Each light cell of our outdoor survey robot needs a window that spreads the light, so that the reading follows the cosine of the angle at which light arrives.

Datum: the holder's front face, z outward.

- Holder: 20 mm across, with an M14 x 0.75 thread on the axis. Its mouth is widened to 14.5 mm for the first 1.5 mm and takes a 13 x 1 mm O-ring.
- Below: a glass filter, 13 mm across, its top at z = -6.2. It should be trapped with slight play. The light's way to the sensor is 11 mm wide.
- Outside: a push-on dust cap grips a round rim of 16 mm, at least 2 mm high.

It must stay white in sun and rain, and come out for cleaning. Fifty a year.

PTFE scatters light well, stays white outdoors and sheds water. It is turned from rod: first the hollow and the threaded stem, then the dome, held in soft jaws.

The rim is 16 mm across and 2.5 mm high for the cap, and a shallow dome rises from it to 5 mm. Light from the side thus finds a face to enter. So that it isn't favoured, the skin is thinnest on the axis, 1 mm, against 2.5 mm at the rim. An 11 mm bore with a 140° point gives this shape in one drilling. How closely the reading follows the cosine must be measured.

The stem is 6 mm long and ends 0.2 mm above the filter, which traps the glass without pressing on it. Its first 1.5 mm is turned down to 13 mm for the O-ring, which is squeezed by a quarter in the 14.5 mm mouth.

The model, in CadQuery:

```python
"""Diffuser. A hollow cosine diffuser that screws into its holder; thinnest on its axis, so that slanting light isn't favoured. Origin: the middle of its shoulder."""

import math
import cadquery as cq

CHAMFER = 0.5
STEM_D = 14
STEM_L = 6
STEM_NECK = 13
CELL_BORE, DOME_SKIN, DOME_POINT = 11, 1, 140  # the light's way through holder and diffuser, which is drilled hollow
STEM_GLAND_L = 1.5
DOME_D, DOME_WALL, DOME_H = 16, 2.5, 5

rim, stem, neck, rise = DOME_D / 2, STEM_D / 2, STEM_NECK / 2, DOME_H - DOME_WALL
bore, tip = CELL_BORE / 2, DOME_H - DOME_SKIN
dome_r = (rim**2 + rise**2) / (2 * rise)

diffuser = (
    cq.Workplane("XZ")
    .polyline([
        (0, DOME_H), (0, tip), (bore, tip - bore / math.tan(math.radians(DOME_POINT / 2))), (bore, -STEM_L),
        (stem - CHAMFER, -STEM_L), (stem, CHAMFER - STEM_L), (stem, -STEM_GLAND_L), (neck, -STEM_GLAND_L),
        (neck, 0), (rim, 0), (rim, DOME_WALL),
    ])
    .threePointArc((rim / 2, DOME_H - dome_r + math.sqrt(dome_r**2 - (rim / 2) ** 2)), (0, DOME_H))
    .close()
    .revolve(360, (0, 0), (0, 1))
)

result = diffuser
```
